A changeover relay closes each of its two poles on one of two fixed contacts, so 400,000 a year are needed. The contact sits on a brass bracket 0.8 mm thick and 5 mm wide, with a 2.0 mm hole 2.5 mm from the bracket's rounded end; on the hole's axis, 1.1 mm in front of the bracket's face, it must meet a crowned moving contact 4.4 mm across, which arrives tilted by up to about 3° and presses with 0.25 to 0.4 N. It switches resistive loads of 17 A at 120 V AC, or 10 A at 240 V AC or 28 V DC, across a gap of 0.75 mm, under a dry cover.

Arcs and a light contact force call for silver-nickel: the silver conducts well, and the nickel slows erosion and sticking. The powder is pressed, sintered, extruded and drawn to wire, which leaves it dense and ductile; the contact is cold-headed from this wire as a rivet, gold-flashed, and headed over in the bracket.

Its head is 4.4 mm across, to match the moving contact, and leaves 0.3 mm of bracket on each side. It is 1.1 mm high in the middle and 0.8 mm at the rim. That crown has a radius of (2.2² + 0.3²) / (2 × 0.3) = 8.2 mm, so a 3° tilt moves the touching point at most 8.2 × sin 3° = 0.4 mm from the centre. Flat faces would meet at their rims.

The 2 mm shank has 3.1 mm², which is 5.4 A/mm² at 17 A. Behind the bracket it is spread to 2.5 mm and stands 0.4 mm proud, so it cannot pull through the hole.

CAD program (OpenSCAD, mm):

```openscad
// Fixed contact.

$fn = 96;

CONTACT_D = 4.4;
CONTACT_H = 1.1;
CONTACT_CROWN = 0.3;
CONTACT_SHANK = 2;
TERMINAL_T = 0.8;

TAIL_H = 0.4;
TAIL_R = CONTACT_SHANK / 2 + 0.25;
TAIL_TAPER = 30;

eps = 0.01;

// A crowned contact head on z = 0, with its shank below.
module contact_rivet(shank) {
    crown_r = (pow(CONTACT_D / 2, 2) + pow(CONTACT_CROWN, 2)) / (2 * CONTACT_CROWN);
    crown_a = asin(CONTACT_D / 2 / crown_r);
    steps = 24;

    rotate_extrude()
        polygon(concat(
            [[0, -shank], [CONTACT_SHANK / 2, -shank], [CONTACT_SHANK / 2, 0], [CONTACT_D / 2, 0]],
            [for (i = [steps:-1:0])
                let (a = crown_a * i / steps)
                [crown_r * sin(a), CONTACT_H - crown_r * (1 - cos(a))]]
        ));
}

union() {
    contact_rivet(TERMINAL_T + eps);
    // The riveted tail
    translate([0, 0, -TERMINAL_T - TAIL_H])
        cylinder(h = TAIL_H, r1 = TAIL_R - TAIL_H * tan(TAIL_TAPER), r2 = TAIL_R);
}
```
